- Lifts one corner of a small quadcopter. It turns anticlockwise, seen from above.
- Size class: 3.5 inches across, 2.5 inches of pitch, three blades.
- Seat: a flat motor face 10 mm across. A 1.5 mm shaft end stands 4.4 mm above it on the axis and centres the propeller.
- Two M2 x 7 screws enter from above, 2.5 mm to each side of the axis. The motor has 2.9 mm of thread depth; use at least 2 mm, and don't run through.
- Loads: 6 N of thrust and 0.07 N m of torque, at up to 40,700 rpm.
- It strikes grass and branches, and should flex before it breaks.
- A wearing part: cheap to replace. 1,000 a year go out with new craft.

Twisted blades in quantity mean injection moulding, and polycarbonate is tough enough to flex in a strike.

The hub is 4.7 mm high. It covers the shaft end and leaves 2.3 mm of each screw in the motor. A 1.55 mm bore centres it, and the screws carry 14 N each from the torque.

One blade weighs about 0.42 g, centred 21 mm out. At 4,260 rad/s it pulls with about 160 N on 10 mm² of root, or 16 MPa. Thrust bends the root by about 20 MPa more. Polycarbonate yields near 60 MPa.

Blades thin from 1.7 mm at the root to 1 mm at the tip, with a 0.8 mm trailing edge, so that the melt fills them easily. Thinner edges would be more efficient. Root fillets of 0.4 mm ease the stress at the hub, whose side has 0.6 degrees of draft. Narrowing upward all round would be wrong under the blades: the lower mould half shapes the side there, and would catch on about 0.03 mm. So the side under each blade narrows toward the seat by 0.6 degrees, and the rest narrows upward. The two meet in a step, 0.02 mm at the seat and about 0.1 mm at the leading edge. Under each blade the thicker side covers the foot of the root fillet and leaves a shallow crease, where thrust pulls. The toolmaker must stone the matching edge in the steel round.

CAD program (build123d, mm):

```python
"""Propeller CCW."""

import math
from build123d import *

M2_CLEAR = 2.2
HUB_D = 10
PROP_D, PROP_HUB_H, PROP_SCREW_R, BLADES = 88.9, 4.7, 2.5, 3  # T-mount: two M2 screws 5 mm apart
PROP_BORE, PROP_DRAFT, PROP_HUB_R, BLADE_ROOT_R = 1.55, 0.6, 0.4, 0.4
BLADE_ROWS = [  # radius, leading edge (y, z), trailing edge (y, z), thickness
    (3.4, 3.2, 3.9, -3.2, 1.1, 1.7), (7, 3.9, 4.1, -4.2, 0.9, 1.6), (12, 4.9, 4.2, -4.9, 0.6, 1.4), (17, 5.4, 4.2, -4.8, 0.5, 1.3),
    (22, 5.2, 4.2, -4.3, 0.6, 1.2), (28, 4.5, 4.1, -3.7, 1.1, 1.1), (34, 3.7, 3.8, -3.2, 1.7, 1.1), (39, 3, 3.5, -2.8, 2, 1.1),
    (42, 2.4, 3.4, -2.6, 2.2, 1.1), (43.6, 1.5, 3.2, -2.4, 2.3, 1.05), (PROP_D / 2, 0, 2.9, -1.9, 2.4, 1),
]
BLADE_FOIL = [(0, 0), (0.04, 0.64), (0.16, 0.95), (0.36, 1), (0.64, 0.9), (1, 0)]  # share of the chord, share of the thickness
BLADE_EDGE, BLADE_CAMBER = 0.8, 0.04  # thickness of the trailing edge; camber as a share of the chord
UNDER_BLADE = [(-3.7, 0), (4.1, 0), (3.6, 4.1), (-3.5, 1)]  # y, z: the hub's side that the lower mould half shapes; its top edge runs inside the blade
UNDER_STEP = 0.02  # this side stands proud of the rest at the seat


def camber_point(row, along):
    """A point of a blade's mean line, from the leading edge (0) to the trailing edge (1)."""
    x, y0, z0, y1, z1, _ = row
    return Vector(x, y0 + (y1 - y0) * along, z0 + (z1 - z0) * along + BLADE_CAMBER * (y0 - y1) * 4 * along * (1 - along))


def blade_section(row):
    """An aerofoil with a round nose, thickest at a third of its chord: from the trailing edge's underside round the nose to its top."""
    under, over = ([camber_point(row, along) + (0, 0, side * (share * row[-1] + (1 - share) * along * BLADE_EDGE) / 2) for along, share in BLADE_FOIL] for side in (-1, 1))
    points = under[:0:-1] + over
    return Face(Wire([Edge.make_spline(points, parameters=list(range(len(points)))), Edge.make_line(points[-1], points[0])]))


with BuildPart() as blade:
    loft([blade_section(row) for row in BLADE_ROWS])
with BuildPart() as under:  # narrows toward the seat, so that the lower mould half comes free
    foot_r = HUB_D / 2 + UNDER_STEP
    Cone(foot_r, foot_r + PROP_HUB_H * math.tan(math.radians(PROP_DRAFT)), PROP_HUB_H, rotation=(0, 0, 180), align=(Align.CENTER, Align.CENTER, Align.MIN))
    with BuildSketch(Plane.YZ.offset(HUB_D / 4)):
        Polygon(*UNDER_BLADE, align=None)
    extrude(amount=HUB_D / 2, mode=Mode.INTERSECT)
with BuildPart() as propeller:
    with BuildSketch(Plane.XY.rotated((0, 0, 60))):
        Circle(HUB_D / 2)
    extrude(amount=PROP_HUB_H, taper=PROP_DRAFT)
    fillet(propeller.edges().group_by(Axis.Z)[-1], PROP_HUB_R)
    with PolarLocations(0, BLADES):
        add(blade.part)
    roots = [edge for edge in propeller.edges().filter_by(GeomType.BSPLINE) if abs(math.hypot(*tuple(edge @ 0.5)[:2]) - HUB_D / 2) < 0.08 and edge.length > 1]
    fillet(roots, BLADE_ROOT_R)
    with PolarLocations(0, BLADES):
        add(under.part)
    Hole(PROP_BORE / 2)
    with Locations((0, PROP_SCREW_R), (0, -PROP_SCREW_R)):
        Hole(M2_CLEAR / 2)

result = propeller.part
```
